Please design the lower half of the lattice ball that guards our flying toy. Heights are from the ball's centre, angles anticlockwise from above.

The upper half meets it at height 0. Seven loops hang from that half to −3.6, between radii 41.2 and 42.06 mm, centred at 25.7° and every 51.4° on. Each has a 3 mm wide window, with a bar whose upper face is at −2.3. The upper half also has a recess of 42.7 mm radius, 1.4 mm high, crossed by seven 1.2 mm keys at 11.8° and every 51.4° on.

At the pole a still column stands on the axis. Its shank is 3.8 mm, with a 3.96 mm ring at −40.8, and runs from −37.6 to −43.7. A 5 mm flange sits on top. A pinch sends 30 N down it, and it must stay upright.

A core sweeps a sphere of 38.2 mm radius about the centre inside, down to −29.7. Air must pass freely. Stay within 50 mm of the centre. The mould has no slides. 300,000 a year.

The half has to be light and open, yet hold a column upright under 30 N. I mould it in polypropylene, which bends before it cracks. Core and cavity shut on each other in every cell, so the mould opens straight.

Ribs are 1.0 mm wide and 1.3 mm deep, with 0.9 mm round rungs. That is too soft to hold the column, so from about 50° latitude the ribs deepen inward, and three 1.8 mm spokes at the pole are 4.2 to 5.4 mm deep. The hub's 3.72 mm seat grips the 3.8 mm shank, with a groove for its ring and 1.2 mm of floor below.

Seven ramped lugs spread the loops. Their catches lie at −2.15, which leaves 0.15 mm for the bars to spring past. A lip of 42.6 mm radius and 1.2 mm height centres the halves with 0.1 mm of play, and its gaps take the keys. Every second rib starts 2.9 mm wide at the band.

The part in build123d (millimetres):

```python
"""Lower cage."""

import math
from functools import cache
from build123d import *

BALL_D = 86.4
CENTRE_Z = 45.1  # from the ball's centre to the outer end of the hub
DRAFT = math.tan(math.radians(1))
RIB_TAPER = 0.6
LOW_DRAFT = math.tan(math.radians(RIB_TAPER))
CAGE_R, CAGE_INNER_R = 42.9, 41.6
BAND_H, BAND_INNER_R, SEAM_CHAMFER, BAND_CHAMFER = 3.6, 42.1, 0.15, 0.2
LIP_R, LIP_H, LIP_PLAY = 42.6, 1.2, 0.1
PAIRS = 7
PAIR_ANGLE = 360 / PAIRS
RIB_W, RUNG_D, RUNG_R, RUNG_LAND = 1.0, 0.9, 42.3, 0.5
RIB_ANGLE = 11.8  # from the middle of a narrow column to its rib, at the band
NARROW_RUNGS = [(12.5, RIB_ANGLE), (24, RIB_ANGLE), (35.5, 11.5), (47, 11), (58.5, 10.5), (70, 9)]  # latitude, angle of the rib there
WIDE_RUNGS = [(16.5, RIB_ANGLE), (29.5, 12.8), (41, 13.6), (53, 14.8), (64, 16)]
THICK_RIB_W, THICK_RIB_L, THICK_RIB_R0 = 2.9, 12.4, 40.5
RING_R, RING_INNER_R, RING_Z, RING_RIB_ANGLE = 12.4, 11.3, 40.6, 10
RING_TOP = 41.8
SPOKES, SPOKE_W, SPOKE_ANGLE, WINDOW_CORNER = 3, 1.8, 18, 1.6
SPOKE_PARTING = 41.2
HUB_D = 6.6
LOW_SPOKE_TOP, LOW_RING_FOOT, WEB_LATITUDE = 43.0, 37.6, 50  # spokes, ring and ribs are deep at the lower pole, to hold the column upright in a pinch
CATCH_Z, LUG_R, LUG_W, LUG_LAND, KEY_W = -2.3, 41.45, 2.6, 0.4, 1.2
SNAP_ROOM = 0.15  # between a lug's catch and its bail's bar, with the seam shut
LUG_Z = CATCH_Z + SNAP_ROOM
LOW_BOSS_D, LOW_BOSS_TOP, LOW_BOSS_FLOOR = 6.0, -LOW_RING_FOOT, -43.9
BUSH_D = 3.8
BUSH_SEAT = 3.72
BEAD_D, BEAD_Z, BEAD_H = 3.96, -40.8, 1.2


def polar(radius, angle):
    return radius * math.cos(math.radians(angle)), radius * math.sin(math.radians(angle))


def along(line, x):
    """The value at x on a line of (x, value) points."""
    line = sorted(line)
    x = min(max(x, line[0][0]), line[-1][0])
    return next(a[1] + (b[1] - a[1]) * (x - a[0]) / (b[0] - a[0]) for a, b in zip(line, line[1:]) if x <= b[0])


def turned(points):
    """A body of revolution about Z from (radius, height) points."""
    with BuildPart(mode=Mode.PRIVATE) as body:
        with BuildSketch(Plane.XZ):
            Polygon(*points, align=None)
        revolve(axis=Axis.Z)
    return body.part


RIB_PATH = [(CAGE_R + 2, RIB_ANGLE), *((polar(RUNG_R, lat)[0], angle) for lat, angle in NARROW_RUNGS + WIDE_RUNGS), (RING_R - 0.4, RING_RIB_ANGLE)]


def parting(rungs):
    """Radius and height of the line on which the mould shuts in one column: level through each rung, sloping across each cell."""
    line = [(CAGE_R + 2, BAND_H - BAND_CHAMFER), (BAND_INNER_R - 0.05, BAND_H - BAND_CHAMFER)]
    for r, z in (polar(RUNG_R, lat) for lat, _ in rungs):
        line += [(r + RUNG_LAND, z), (r - RUNG_LAND, z)]
    return line + [(RING_R - 0.4, RING_Z)]


def rib_edge(r, wide, width=0.0):
    """Where the edge of a rib of that width lies at radius r, seen from a column that is centred on +X."""
    angle = along(RIB_PATH, r)
    return polar(r, (PAIR_ANGLE / 2 - angle if wide else angle) - math.degrees(width / 2 / r))


def column(wide, rib_w):
    """The opening between two ribs, drafted both ways from the parting line."""
    line = parting(WIDE_RUNGS if wide else NARROW_RUNGS)
    corners = [polar(RUNG_R, lat)[0] for lat, _ in (NARROW_RUNGS if wide else WIDE_RUNGS)[1:]]
    side = [(*rib_edge(r, wide, rib_w), along(line, r)) for r in sorted([r for r, _ in line] + corners, reverse=True)]

    def outline(level=None):
        half = side if level is None else [(x, y + abs(level - z) * DRAFT, level) for x, y, z in side]
        return half + [(x, -y, z) for x, y, z in reversed(half)]

    low, middle, high = outline(-1), outline(), outline(CAGE_R + 1)
    flanks = [(a[k - 1], a[k], b[k], b[k - 1]) for a, b in ((low, middle), (middle, high)) for k in range(len(middle))]
    with BuildPart(mode=Mode.PRIVATE) as opening:
        add(Solid(Shell([Face(Wire.make_polygon(points)) for points in (low, high, *flanks)])))
        ring = turned([(0, -2), (RING_R - RING_Z * LOW_DRAFT, -2), (RING_R, RING_Z), (RING_R - 0.05, CAGE_R + 2), (0, CAGE_R + 2)])
        add(ring, rotation=(0, 0, 180), mode=Mode.SUBTRACT)
    return opening.part.rotate(Axis.Z, wide * PAIR_ANGLE / 2)


def dome(webs=False):
    """Lattice and half of the band: what both halves of the cage share. With webs, the ribs deepen inward toward the pole."""
    with BuildPart(mode=Mode.PRIVATE) as half:
        with BuildSketch(Plane.XZ.rotated((0, 0, RIB_ANGLE + 5))):
            Circle(CAGE_R)
            Circle(CAGE_INNER_R, mode=Mode.SUBTRACT)
            if webs:
                foot, middle = LOW_RING_FOOT + 0.1, (CAGE_R + CAGE_INNER_R) / 2
                Polygon((0, foot), (RING_R + 0.3, foot), polar(CAGE_INNER_R + 0.05, WEB_LATITUDE), *(polar(middle, lat) for lat in range(WEB_LATITUDE, 91, 10)), align=None)
            with Locations((RING_R - 0.6, 0)):
                Rectangle(CAGE_R, CAGE_R, align=(Align.MIN, Align.MIN), mode=Mode.INTERSECT)
        revolve(axis=Axis.Z)
        bars = []
        for rungs, wide in ((NARROW_RUNGS, False), (WIDE_RUNGS, True)):
            opening = column(wide, RIB_W)
            with PolarLocations(0, PAIRS):
                add(opening, mode=Mode.SUBTRACT)
            for lat, angle in rungs:
                section = Plane.XZ * Pos(polar(RUNG_R, lat)) * Rot(0, 0, 90) * Face(Wire.make_circle(RUNG_D / 2))
                bars.append(Rot(0, 0, angle if wide else -angle) * Solid.revolve(section, PAIR_ANGLE - 2 * angle if wide else 2 * angle, Axis.Z))
        with PolarLocations(0, PAIRS):
            add(bars)
        r, top = BALL_D / 2, BAND_H - BAND_CHAMFER
        add(turned([(BAND_INNER_R + top * DRAFT, 0), (r - SEAM_CHAMFER, 0), (r, SEAM_CHAMFER), (r - top * DRAFT, top),
                    (r - top * DRAFT - BAND_CHAMFER, BAND_H), (BAND_INNER_R + BAND_CHAMFER, BAND_H), (BAND_INNER_R, top)]))
    return half.part


def pole(inside, outside):
    """Hub, spokes and ring, dome up, from their inner and outer line."""
    r = RING_R - 0.08
    with BuildPart(mode=Mode.PRIVATE) as wheel:
        add(turned([*inside, (r - 0.02, inside[-1][1]), (r, RING_Z), (r - 0.05, RING_TOP - 0.25), (r - 0.3, RING_TOP), *outside]))
        with BuildSketch(Plane.XY.offset(SPOKE_PARTING)) as windows:
            Circle(RING_INNER_R)
            Circle(HUB_D / 2, mode=Mode.SUBTRACT)
            with PolarLocations(0, SPOKES, SPOKE_ANGLE):
                Rectangle(RING_R, SPOKE_W, align=(Align.MIN, Align.CENTER), mode=Mode.SUBTRACT)
            fillet(windows.vertices(), WINDOW_CORNER)
        extrude(amount=4, both=True, taper=-RIB_TAPER, mode=Mode.SUBTRACT)
    return wheel.part


def bead(r):
    """The groove for the column's ring, in a wall of radius r"""
    return (r, BEAD_Z - BEAD_H / 2), (r + (BEAD_D - BUSH_D) / 2, BEAD_Z), (r, BEAD_Z + BEAD_H / 2)


@cache
def make_lower_cage():
    with BuildPart(mode=Mode.PRIVATE) as thick_rib:
        # The first length of every second rib
        with BuildSketch(Plane.XZ):
            Circle(CAGE_R + 0.1)
            Circle(CAGE_INNER_R - 0.1, mode=Mode.SUBTRACT)
            Polygon((THICK_RIB_R0, 0), (BALL_D, 0), (BALL_D, THICK_RIB_L), (THICK_RIB_R0 - THICK_RIB_L * LOW_DRAFT, THICK_RIB_L), align=None, mode=Mode.INTERSECT)
        extrude(amount=THICK_RIB_W, both=True)
        add([column(wide, THICK_RIB_W).rotate(Axis.Z, -RIB_ANGLE) for wide in (False, True)], mode=Mode.SUBTRACT)
    with BuildPart(mode=Mode.PRIVATE) as lug:
        # A ramp spreads the bail, whose bar then springs under the square catch with the seam shut
        with BuildSketch(Plane.XZ):
            Polygon((LIP_R, 0), (BAND_INNER_R + 0.1, 0), (LUG_R, LUG_Z + LUG_LAND), (LUG_R, LUG_Z), (LIP_R, LUG_Z), align=None)
        extrude(amount=LUG_W / 2, both=True)
    with BuildPart(mode=Mode.PRIVATE) as lip:
        # The lip keeps a knock from pushing a lug out of its bail, and its gaps key the halves
        r = BAND_INNER_R + (BAND_H - BAND_CHAMFER) * DRAFT
        add(turned([(r, 0), (LIP_R, 0), (LIP_R - 0.02, LIP_H - 0.4), (LIP_R - 0.15, LIP_H), (r + 0.02, LIP_H)]))
        with BuildPart(mode=Mode.PRIVATE) as gap:
            with BuildSketch(Plane.YZ.offset(CAGE_INNER_R)):
                half = KEY_W / 2 + LIP_PLAY
                Polygon((-half, 0), (half, 0), (half, LIP_H / 2), (half + 0.5, LIP_H), (-half - 0.5, LIP_H), (-half, LIP_H / 2), align=None)
            extrude(amount=2)
        with PolarLocations(0, PAIRS, RIB_ANGLE):
            add(gap.part, mode=Mode.SUBTRACT)
    with BuildPart() as cage:
        add(dome(webs=True).mirror(Plane.XY))
        add(lip.part)
        with PolarLocations(0, PAIRS, RIB_ANGLE):
            add(thick_rib.part.mirror(Plane.XY))
        with PolarLocations(0, PAIRS, PAIR_ANGLE / 2):
            add(lug.part)
        # Deep spokes, and a hub with the seat of the column
        r = LOW_BOSS_D / 2
        add(pole([(0, LOW_RING_FOOT)], [(RING_INNER_R + 0.15, RING_TOP), (r, LOW_SPOKE_TOP), (r - 0.1, CENTRE_Z - 0.6), (r - 0.6, CENTRE_Z), (0, CENTRE_Z)]).mirror(Plane.XY))
        r = BUSH_SEAT / 2
        add(turned([(0, LOW_BOSS_FLOOR), (r, LOW_BOSS_FLOOR), *bead(r), (r, LOW_BOSS_TOP - 0.3), (r + 0.3, LOW_BOSS_TOP), (0, LOW_BOSS_TOP)]), mode=Mode.SUBTRACT)
    return cage.part


result = make_lower_cage()
```
